Please design the screw that latches a small gate, opened by hand several times a day.

Measure outwards from the end face of the gate's lug. The lug has a 2.2 mm hole, 3.5 mm deep, with a 90° mouth 3.2 mm across. The hole's axis lies 0.15 mm further from the fixed frame than the screw's. The screw must use that offset to pull the gate shut. The frame's ear, from 0.08 to 8 mm, is tapped M3 right through.

A separate knob, 7.5 mm across, has a 2.95 mm bore 3 mm deep and is pressed onto the outer end. Fingers need at least 14 mm between ear and knob. Five turns must free the lug.

A hard push on the gate puts 55 N across the latch. Saline gets on the fingers and so on the screw. Two per rig, 300 a year.

Stainless 303 turns well, but the sulphur that makes it do so also lets saline pit it. So the screw is made of stainless 316, which turns more slowly but stands salty fingers; it too comes straight off the lathe and is passivated.

The point is 1.6 mm across and 1.5 mm long, chamfered, so it finds the 2.2 mm hole even with the gate slightly open. Behind it a 45° cone widens to 3 mm. Because the hole is offset, the cone touches only the back of the mouth and draws the gate in. Tight, the tip is 2.15 mm inside the lug; five turns of 0.5 mm withdraw it by 2.5 mm.

The M3 thread starts at the cone and ends 13 mm from the tip, so the ear's whole 7.9 mm is engaged. The cone bears right beside the ear, so 55 N hardly bends the screw: in shear it is 55 / 4.5 = 12 MPa on the thread's core.

At 29.5 mm overall, the plain shank leaves 16 mm of finger room under the knob. Its end is knurled to grip the knob's bore.

The model, in CadQuery:

```python
"""Latch screw, of stainless 316, passivated. z = 0 is its tip, which lies 2.15 mm inside the lug's end face when tight, and z runs outwards. Its point enters the lug, and its cone bears on the back of the hole's mouth, which draws the gate shut. The top is knurled for the knob."""

import cadquery as cq

LEAD_IN = 0.3  # chamfer on the point
LATCH_L = 29.5
LATCH_TIP_D = 1.6
LATCH_TIP_L = 1.5
LATCH_CONE_END = 2.2


def turned(profile):
    """Turned piece about z, from the (diameter, z) corners of its half section."""
    return (
        cq.Workplane("XZ")
        .polyline([(d / 2, z) for d, z in profile])
        .close()
        .revolve(360, (0, 0), (0, 1))
    )


def latch_profile():
    return [(LATCH_TIP_D - 2 * LEAD_IN, 0), (LATCH_TIP_D, LEAD_IN), (LATCH_TIP_D, LATCH_TIP_L), (3, LATCH_CONE_END), (3, LATCH_L)]


result = turned([(0, 0), *latch_profile(), (0, LATCH_L)])
```
